A wearer locks a prosthetic knee by pushing a 6 mm steel rod sideways through it, and needs something to press at each end. The rod's end faces have M3 threads, 6 mm deep. At the end of its 4.5 mm travel, each end face comes level with the floor of a round pocket, 13 mm wide, where a 6.3 mm hole lets the rod through; the part must stop the rod there. It may stand up to 5 mm above the rod's end. A ball plunger of up to 28 N holds the rod in place. The part meets fingers, clothes and rain. At two a leg, we need 400 a year.

The part is both a finger pad and an end stop, so its head must be wider than the 6.3 mm hole and narrower than the 13 mm pocket. I make it 12 mm across, which leaves 0.5 mm all round and a stop face almost 3 mm wide.

It is turned from 6061-T6 bar in one piece with its M3 stud, and anodised against sweat and rain. The stud is 5 mm long, so it ends 1 mm short of the full thread's depth and the head can seat on the rod. A relief 1.3 mm long under the head lets the thread run out before the face. The smooth head can only be tightened by hand, so the stud is set in the rod with thread locker: if a button worked loose, the rod would lose its stop and could slide past the locked position.

The head is 3 mm thick, and its outer edge is rounded to 1 mm for the finger.

The part in build123d (millimetres):

```python
"""Lock button."""

import math
from build123d import *

PITCH = {2: 0.4, 2.5: 0.45, 3: 0.5, 4: 0.7, 5: 0.8, 6: 1, 8: 1.25, 10: 1.5}


def arc(u, v, radius):
    return (u, v, 0, radius)


def polar(radius, degrees, about=(0, 0)):
    return (about[0] + radius * math.cos(math.radians(degrees)), about[1] + radius * math.sin(math.radians(degrees)))


def slant(origin, degrees, along, across=0):
    """A place along a slanted line, and to the left of it."""
    return polar(across, degrees + 90, polar(along, degrees, origin))


def leg(hypotenuse, other):
    return math.sqrt(hypotenuse**2 - other**2)


TOGGLE_BUTTON_R = 6
TOGGLE_BUTTON_T = 3
STUD_D, STUD_L, STUD_RELIEF, STUD_ROOT_R = 3, 5, 1.3, 1.15
TOGGLE_BUTTON_PROFILE = [(0, -STUD_L), (STUD_ROOT_R, -STUD_L), (STUD_D / 2, 0.3 - STUD_L), (STUD_D / 2, -STUD_RELIEF), (STUD_ROOT_R, -STUD_RELIEF), (STUD_ROOT_R, 0), (TOGGLE_BUTTON_R, 0), (TOGGLE_BUTTON_R, TOGGLE_BUTTON_T - 1),
                         arc(TOGGLE_BUTTON_R - 1, TOGGLE_BUTTON_T, 1), (0, TOGGLE_BUTTON_T)]


def segments(points, closed=True):
    """An outline as (start, end, radius) pieces; radius 0 is a line."""
    spots, out = [Vector(*p[:2]) for p in points], []
    for k, p in enumerate(points):
        here = spots[k]
        if len(p) == 3 and p[2]:
            a, b = (spots[k - 1] - here).normalized(), (spots[(k + 1) % len(spots)] - here).normalized()
            back = p[2] / math.tan(math.radians(a.get_angle(b)) / 2)
            out += [(here + a * back, 0), (here + b * back, math.copysign(p[2], b.cross(a).Z))]
        else:
            out.append((here, p[3] if len(p) == 4 else 0))
    pairs = zip(out, out[1:] + out[:1] * closed)
    return [((a.X, a.Y), (b.X, b.Y), r) for (a, _), (b, r) in pairs if (a - b).length > 1e-6]


def arc_middle(a, b, radius):
    half = math.dist(a, b) / 2
    rise = math.copysign(abs(radius) - leg(max(abs(radius), half), half), radius)
    return slant(a, math.degrees(math.atan2(b[1] - a[1], b[0] - a[0])), half, -rise)


def sketch(points, plane=Plane.XZ):
    edges = [Edge.make_three_point_arc(a, arc_middle(a, b, r), b) if r else Edge.make_line(a, b) for a, b, r in segments(points)]
    return plane * Face(Wire(edges))


def pilot(hole):
    """Diameter and depth of the drill that comes before a tap or reamer."""
    if hole.kind == "tap":
        return round(hole.d - PITCH[hole.d] + 0.001, 2 if hole.d < 3 else 1), hole.depth + 1.6 * PITCH[hole.d]
    return (round(hole.d - 0.2, 1), hole.depth + 0.6) if hole.kind == "ream" else (hole.d, hole.depth)


def cutters(holes):
    """The room of each hole, with its pilot, drill point and countersink."""
    out = []
    for hole in holes:
        r, (small, deep) = hole.d / 2, pilot(hole)
        mouth = [(0, 0), (hole.sink / 2, 0), (r, hole.sink / 2 - r)] if hole.sink else [(0, 0), (r, 0)]
        point = small / 2 / math.tan(math.radians(59))
        floor = [(0, hole.depth)] if hole.through or hole.kind == "flat" else [(small / 2, hole.depth), (small / 2, deep), (0, deep + point)]
        out.append(Plane(hole.at, z_dir=hole.way) * Solid.revolve(sketch([*mouth, (r, hole.depth), *floor]), 360, Axis.Z))
    return out


profile = TOGGLE_BUTTON_PROFILE
holes = ()

with BuildPart() as piece:
    revolve(sketch(profile), Axis.Z)
    if holes:
        add(cutters(holes), mode=Mode.SUBTRACT)

result = piece.part
```
